The sliding output of a finger's screw drive turns the rotation of a stainless M4 x 0.7 screw into a push. All heights count from the drive's rear pivot.

The screw's thread runs from 11.6 to 36.5 mm, inside a 6 mm reamed bore that ends at 40.3 mm. At the far end a separate eye screws on with an M5 x 0.5 stud 3.1 mm long, the first 1 mm of it a thread relief. Strong thread lock holds it, and so the eye keeps the tube from turning with the screw. Its shoulder lies 2.9 mm below its pivot, and that pivot travels from 43.7 to 64.3 mm. A 2 mm sensor peg must follow the part axially between 14.6 and 36.6 mm, reaching in to 2.5 mm from the axis.

Load is 420 N with the drive short and about 110 N with it long. It runs greased and dry indoors; 240 a year cover six in each hand.

Nut, slide and push rod can be one turned piece if the material runs well on stainless steel and in an aluminium bore. Phosphor bronze does both. It gets a black oxide finish.

The tube is 29 mm long and 5.96 mm across. With the drive short its lower end stands at 11.8 mm, just above the start of the thread; with the drive long, about 8 mm remain guided.

The M4 thread is 7 mm long, ten turns: 420 N gives about 10 MPa on the flanks. Fully out, only some 4 mm engage, but the load is then about 110 N. Above the nut the bore opens to 4.2 mm to clear the screw.

A groove 2.04 mm wide and 4.9 mm across takes the sensor's peg at any angle, so the tube needs no orientation. The M5 x 0.5 thread for the eye leaves a wall of 0.48 mm: 420 / 8.3 mm² = 51 MPa. Its fine pitch gives the short stud four turns.

The part in CadQuery (millimetres):

```python
"""Nut tube. z = 0 is its lower end, 11.8 mm above the drive's rear pivot when the drive is short; the eye screws into the top."""

import cadquery as cq

EDGE = 0.3  # chamfer of the lower outer edge
RUN = 0.04  # play of the tube in its reamed bore, and of the peg in its groove
SCREW_D = 4
GUIDE_BORE = 6
TUBE_LENGTH = 29
NUT_LENGTH = 7
TUBE_BORE = 4.2
EYE_STUD = 5
EYE_PITCH = 0.5
EYE_SEAT_DEPTH = 4
WIPER_D, WIPER_AT, GROOVE_D = 2, 3.6, 4.9
GROOVE = (WIPER_AT - (WIPER_D + RUN) / 2, WIPER_AT + (WIPER_D + RUN) / 2)


def turned(points):
    """The half section (radius, z) of a round piece."""
    return cq.Workplane("XZ").polyline(points).close()


def tapped(d, depth, pitch):
    """A blind tapped hole below its place: the thread, then the core hole and the drill's point."""
    core, drilled = (d - pitch) / 2, depth + 2 * pitch
    section = turned([(0, -drilled - 0.6 * core), (core, -drilled), (core, -depth), (d / 2, -depth), (d / 2, 0.2), (0, 0.2)])
    return section.revolve(360, (0, 0, 0), (0, 1, 0))


r, (low, high) = (GUIDE_BORE - RUN) / 2, GROOVE
result = (
    turned([(SCREW_D / 2, 0), (r - EDGE, 0), (r, EDGE), (r, low), (GROOVE_D / 2, low), (GROOVE_D / 2, high), (r, high), (r, TUBE_LENGTH),
            (TUBE_BORE / 2, TUBE_LENGTH), (TUBE_BORE / 2, NUT_LENGTH), (SCREW_D / 2, NUT_LENGTH)])
    .revolve(360, (0, 0, 0), (0, 1, 0))
    .cut(tapped(EYE_STUD, EYE_SEAT_DEPTH, EYE_PITCH).translate((0, 0, TUBE_LENGTH)))
)
```
